Positions 3 and 6 of our eight-way jack need a spring contact whose current leaves the plug's blade toward the rear. Their neighbours lead forward, and that keeps the coupling low. Sizes in mm from the board's top, y back from the jack's face.

- Blade: slides in from the front over a floor at z 2.6 and stops at z 3.4 to 3.7, about 7 behind the face. Press it with at least 1 N; 750 insertions, 1.5 A.
- Carrier: a lane 0.5 wide from y 2.3, with a seat at z 0.8 from y 5.7 to 8.2, open behind. A hole of 0.45 x 0.74 passes through the seat at y 7.6, over a 0.8 hole in the 1.0 board.
- Behind y 12.3 a deck limits the height to z 3.5; the space is free back to y 15.

The solder joint must not take the plug's push. Two per jack, 2,000,000 a year.

Since the current has to go rearward, the hairpin's bend lies behind the seat, reaching y 13.5, under the deck. From there the upper limb comes forward to a rounded crown below the blade, then slopes down to a tip at y 2.8. The tip lies lower than the floor, so an arriving plug rides up the slope and can't butt against it.

I blank it on edge from 0.45 phosphor bronze in spring temper. That lets the depth follow the bending: 0.76 at the bend, 0.36 at the crown. I estimate 1.1 to 2 N over the 0.35 to 0.65 mm that plugs push it down, still to be tested.

The foot stands on the seat from y 5.9 to 8.2, right under the blade, and spares the solder. The shank is 0.06 longer than its hole and holds by that. Gold on the head, tin on the pointed tail, nickel beneath.

The part in FreeCAD (millimetres):

```python
"""Crowned contact. The board's top lies at z = 6.8 here; y runs back from the jack's face."""

from math import copysign, sin, tan

import FreeCAD as App
import Part
from FreeCAD import Vector

EDGE_R = 0.25
CLEAR = 0.2  # between two pieces; half of it a side where one is centred in the other
CORE_R = 0.4
BOARD_Z = 5.8
BOARD_T = 1.0
BOARD_TOP = BOARD_Z + BOARD_T
TAIL_L = 1.4
CONTACT_T = 0.45
SEAT_Z = 7.6
HEEL_TOP = 8.3
SHANK_W = 0.8
CONTACT_TAIL_W = 0.4
FRONT_SPRING = [(6.4, 7.8, 0.4, 0), (1.5, 5.3, 0.54, 1.4), (1.6, 8.85, 0.66, 1.25), (4.2, 9.35, 0.39, 3), (6.8, 10.62, 0.36, 2)]
REAR_SPRING = [(8.2, 7.8, 0.36, 0), (13.1, 7.2, 0.7, 1.2), (13.1, 9.8, 0.76, 1.05), (8.8, 9.75, 0.36, 2), (6.6, 10.82, 0.36, 1.5)]
SHAPES = {"outer": [*FRONT_SPRING, (9.4, 11.0, 0.36, 0)], "plain": [*FRONT_SPRING, (9.4, 10.85, 0.36, 0)], "crowned": [*REAR_SPRING, (2.8, 9.1, 0.36, 0)]}
LEG_Y = {"crowned": 7.6, "plain": 8.8, "outer": 10.0}  # three rows leave 0.47 between the solder lands
HEEL_Y = {"crowned": 5.9, "plain": 9.4, "outer": 10.6}  # each foot reaches under the plug's blade, and spares the solder


def spring_edges(shape):
    """The left and right edge of a hairpin from root to tip, as corners (y, z, radius)."""
    points = [Vector(y, z, 0) for y, z, *_ in SHAPES[shape]]
    ways = [(b - a).normalize() for a, b in zip(points, points[1:])]
    left, right = [], []
    for point, (*_, depth, radius), before, after in zip(points, SHAPES[shape], [ways[0], *ways], [*ways, ways[-1]]):
        mitre = Vector(0, 0, 1).cross(before + after) * (1 / (1 + before.dot(after)))
        for edge, offset in ((left, depth / 2), (right, -depth / 2)):
            corner = point + mitre * offset
            edge.append((corner.x, corner.y, radius - offset * copysign(1, before.cross(after).z) if radius else 0))
    return left, right


def contact_sides(shape):
    """Corners (y, z, radius) from the pointed tail round the hairpin's outside to its tip, and back along its inside and over the foot."""
    leg, heel, root = LEG_Y[shape], HEEL_Y[shape], SHAPES[shape][0][0]
    way = 1 if heel > root else -1
    outer, inner = spring_edges(shape)[::way]
    pin = [(CONTACT_TAIL_W / 4, BOARD_TOP - TAIL_L), (CONTACT_TAIL_W / 2, BOARD_Z - CLEAR / 2), (CONTACT_TAIL_W / 2, BOARD_TOP),
           (SHANK_W / 2, BOARD_TOP + EDGE_R), (SHANK_W / 2, SEAT_Z)]
    foot = [(*inner[0][:2], CORE_R), (root + way * SHANK_W, HEEL_TOP, CORE_R), (heel, HEEL_TOP, EDGE_R), (heel, SEAT_Z, 0)]
    return ([*[(leg - way * u, z, 0) for u, z in pin], (outer[0][0], SEAT_Z, 0), *outer[1:]],
            [*inner[:0:-1], *foot, *[(leg + way * u, z, 0) for u, z in reversed(pin)]])


def rounded_face(corners, x):
    """The face at x inside the corners (y, z, radius), each rounded by its radius."""
    points = [Vector(x, y, z) for y, z, _ in corners]
    bends = []
    for i, (point, (*_, radius)) in enumerate(zip(points, corners)):
        if not radius:
            bends.append((point,))
            continue
        back = (points[i - 1] - point).normalize()
        ahead = (points[(i + 1) % len(points)] - point).normalize()
        half = back.getAngle(ahead) / 2
        reach = radius / tan(half)
        middle = (back + ahead).normalize() * (radius / sin(half) - radius)
        bends.append((point + back * reach, point + middle, point + ahead * reach))
    edges = []
    for bend, following in zip(bends, [*bends[1:], bends[0]]):
        if len(bend) == 3:
            edges.append(Part.Arc(*bend).toShape())
        edges.append(Part.LineSegment(bend[-1], following[0]).toShape())
    return Part.Face(Part.Wire(edges))


shape = "crowned"

outer, inner = contact_sides(shape)
blank = rounded_face(outer + inner, -CONTACT_T / 2)

contact = blank.extrude(Vector(CONTACT_T, 0, 0))

result = contact
Part.show(result)
```
